The back of a sealed inverter housing has openings through which power devices touch a heat sink outside. This part keeps rain and dust out between the two.

- The housing has a groove 8 mm wide and 1.5 mm deep round these openings. Its centreline is a rectangle of 196 x 250 mm with corners of 8 mm radius.
- The heat sink's flat face, 206 x 260 mm, closes the groove. It must come to rest metal on metal, as the devices' height depends on it.
- Ten M4 screws inside the loop draw the two together. They stand up to 114 mm apart.
- The heat sink warms to about 70 °C: air at 40 °C and a rise of some 30 K.
- IP65 for years outdoors.
- 20,000 a year.

Two things must hold at once: the rubber is squeezed, and the metal faces still meet. Solid rubber keeps its volume, so the groove has to have room for all of it.

I make the gasket 2 mm thick and 5 mm wide. The 1.5 mm groove squeezes it by a quarter. Its section of 2 x 5 = 10 mm² fits into the groove's 1.5 x 8 = 12 mm², so it can spread sideways and does not hold the sink off. At full width, 8 mm, it would need 16 mm² and the faces would stay apart.

EPDM stands weather and 70 °C. I take a soft grade, as the screws are up to 114 mm apart. The frame is die-cut from sheet in one piece, 201 x 255 mm outside, so the loop has no joint that could leak.

CAD program (CadQuery, mm):

```python
"""Sink gasket."""

import cadquery as cq

REAR_GASKET = 2
GASKET_W = 5
SINK_W = 206
SINK_L = 260
SINK_GASKET_LINE = (SINK_W - 2 * GASKET_W, SINK_L - 2 * GASKET_W, 8)


def rounded(w, h, r, height, grow=0):
    """A rounded rectangular block, grown all round."""
    return (
        cq.Workplane("XY")
        .rect(w + 2 * grow, h + 2 * grow)
        .extrude(height)
        .edges("|Z")
        .fillet(r + grow)
    )


def band(w, h, r, width, height):
    """A closed gasket along a rounded rectangle."""
    outer = rounded(w, h, r, height, width / 2)
    inner = rounded(w, h, r, height, -width / 2)
    return outer.cut(inner)


gasket = band(*SINK_GASKET_LINE, GASKET_W, REAR_GASKET)

result = gasket
```
